- Gear that drives the hollow input sleeve of a robot's forearm-roll reducer. Distances run from the sleeve's end face toward the motor.
- Sleeve: 70 mm outside, 32 mm bore, four M5 threads 12 mm deep on a 56 mm circle.
- Motor pinion: 28 teeth, module 1.5, 20°, axis 66 mm away, teeth from 15 to 33 mm.
- A 25 mm tube passes through at another speed. Its ball bearing, 37 mm outside and 7 wide, ends at 32 mm and is pushed toward the reducer with 120 N; its outer ring must be free to slide.
- Another gear's hub, 38 mm across, begins at 34 mm.
- The gear must pass a 96 mm hole.
- Peak 31 N m, 1,610 rpm, in grease.
- 600 a year.

The pinion and the 66 mm centres settle the teeth: 2 × 66 / 1.5 − 28 = 60. The tip is 93 mm across and passes the 96 mm hole.

At 31 N m the tooth force is 31 / 0.045 = 690 N. Over a 16 mm face that is about 70 MPa at the root, modest for 16MnCr5, hobbed, case hardened and ground at its seats.

A 78 mm hub reaches the sleeve and laps over it with a recess 70 mm across and 3 deep, which centres the gear. Four M5 screws clamp it. At 8 kN each and a friction of 0.1 they hold 4 × 8,000 × 0.1 × 0.028 = 90 N m, so no key is needed. Their heads sink 6 mm, clear of the next hub.

The 37 mm bearing sits in a pocket 7 mm deep, whose shoulder takes the spring's push. Beyond it the bore is 33 mm, clear of the turning tube.

CAD program (CadQuery, mm):

```python
"""J4 wheel, the gear on the forearm-roll reducer's sleeve.

z runs along the axis toward the reducer. The sleeve's end face lies at z = 172, so a distance in the brief is 172 - z.
"""

import math
import cadquery as cq

LEAD_IN = 0.5


def polar(r, angle):
    return r * math.cos(math.radians(angle)), r * math.sin(math.radians(angle))


PRESSURE_ANGLE, BACKLASH = 20, 0.04  # backlash in modules


def flank(module, teeth, steps=4, backlash=BACKLASH):
    """(radius, half the tooth's angle) from root to tip of an involute tooth."""
    r, alpha = module * teeth / 2, math.radians(PRESSURE_ANGLE)
    involute = lambda a: math.tan(a) - a
    radii = [r + module * (2.25 * k / steps - 1.25) for k in range(steps + 1)]
    return [(q, math.degrees((math.pi / 2 - backlash) / teeth + involute(alpha) - involute(math.acos(min(1, r * math.cos(alpha) / q))))) for q in radii]


def gaps(module, count, start, end, grow=-0.005):
    """The space around the teeth, out to beyond their tips."""
    side = [(q + grow, h) for q, h in flank(module, count)]
    root, half = side[0]
    outline = cq.Workplane("XY", origin=(0, 0, start)).circle(module * (count + 2) / 2 + 1)
    for k in range(count):
        angle = 360 * k / count
        rising = [polar(q, angle - h) for q, h in side]
        falling = [polar(q, angle + h) for q, h in reversed(side)]
        outline = (
            outline.spline(rising)
            .lineTo(*falling[0])
            .spline(falling)
            .lineTo(*polar(root, 360 * (k + 1) / count - half))
        )
    return outline.close().extrude(end - start)


MODULE, COUNT = 1.5, 60
TIP = MODULE * (COUNT + 2)

# (radius, z), with a lead-in on every outer corner
section = [
    (TIP / 2 - LEAD_IN, 140),
    (TIP / 2, 140 + LEAD_IN),
    (TIP / 2, 156 - LEAD_IN),
    (TIP / 2 - LEAD_IN, 156),
    (39, 156),
    (39, 175 - LEAD_IN),
    (39 - LEAD_IN, 175),
    (35 + LEAD_IN, 175),
    (35, 175 - LEAD_IN),
    (35, 172),
    (16.5 + LEAD_IN, 172),
    (16.5, 172 - LEAD_IN),
    (16.5, 147 + LEAD_IN),
    (16.5 + LEAD_IN, 147),
    (18.5, 147),
    (18.5, 140 + LEAD_IN),
    (18.5 + LEAD_IN, 140),
]

wheel = (
    cq.Workplane("XZ")
    .polyline(section)
    .close()
    .revolve(360, (0, 0, 0), (0, 1, 0))
    .cut(gaps(MODULE, COUNT, 140, 156))
)

# M5 screws into the sleeve
result = (
    wheel.faces("<Z")
    .workplane(origin=(0, 0, 140))
    .polarArray(56 / 2, 45, 360, 4)
    .cboreHole(5.5, 10, 6)
)
```
